A track's gear motor bolts to the side wall of a small crawler, and the wall is only 3 mm thick. This part backs it up. Positions are from the sprocket axis.
- Four M8 gearbox bolts pass through: 38 to either side and 74 below, and 69 to either side and 4 below.
- The motor, 124 in diameter, is centred 29 ahead and 60 above. It is fitted from outside, through this part and the wall.
- The track beam's level top is 154 below. The part can stand on it.
- Two gussets, 55 high, stand on the beam at 60 to either side, against the part's outer face.
- Load: up to 800 N across the sprocket axis, acting 99 outboard of the wall, and 55 N m of torque.
- Wet manure, hosed down.

The sprocket's overhang makes 800 N × 99 mm = 79 N m, which tries to fold the wall outward. Over a 152 mm width, 3 mm of wall alone would see about 350 MPa, past the yield of S235. A 6 mm S235 plate of that width sees 87 MPa at its foot, so the plate carries the load down to the beam.

It is a flat laser-cut blank. The foot is 152 wide and the sides spread slightly to take in the upper bolts. The four holes are 9 mm. The motor's cut-out has a 64 radius, which lets the 124 mm body through with 2 mm all round, and it opens through the top edge.

An 84 × 36 window lies low in the plate. It takes out more than half of the width there, so it sits between the two gussets, which are taller than its upper edge and carry the bending past it.

The model, in CadQuery:

```python
"""Motor plate. It stands on the track beam, braced by two gussets on its outer face, so the track's pull doesn't bend the wall.
The sprocket axis is at y = 312, z = 284; -y is ahead and z is up."""

import cadquery as cq

LUG_T = 6
M8_HOLE = 9
BEAM_TOP = 130
SPROCKET_AT, MOTOR_AT = (312, 284), (283, 344)
GEARBOX_BOLTS = [(SPROCKET_AT[0] + s * y, SPROCKET_AT[1] - z) for y, z in ((38, 74), (69, 4)) for s in (-1, 1)]
MOTOR_CUT_R = 64
PLATE_FOOT, PLATE_GUSSET = 76, 60  # to either side of the sprocket

front, rear = GEARBOX_BOLTS[2:]
result = (
    cq.Workplane("YZ")
    .polyline([(SPROCKET_AT[0] - PLATE_FOOT, BEAM_TOP), (SPROCKET_AT[0] + PLATE_FOOT, BEAM_TOP),
               (rear[0] + 16, rear[1] + 16), (front[0] - 16, front[1] + 16)])
    .close()
    .extrude(LUG_T / 2, both=True)
    .edges(cq.selectors.NearestToPointSelector((0, rear[0] + 16, rear[1] + 16)))
    .fillet(16)
    .moveTo(SPROCKET_AT[0], BEAM_TOP + 32)
    .slot2D(2 * PLATE_GUSSET - 36, 36)
    .cutThruAll()
    .moveTo(*MOTOR_AT)
    .circle(MOTOR_CUT_R)
    .cutThruAll()
    .pushPoints(GEARBOX_BOLTS)
    .circle(M8_HOLE / 2)
    .cutThruAll()
)
```
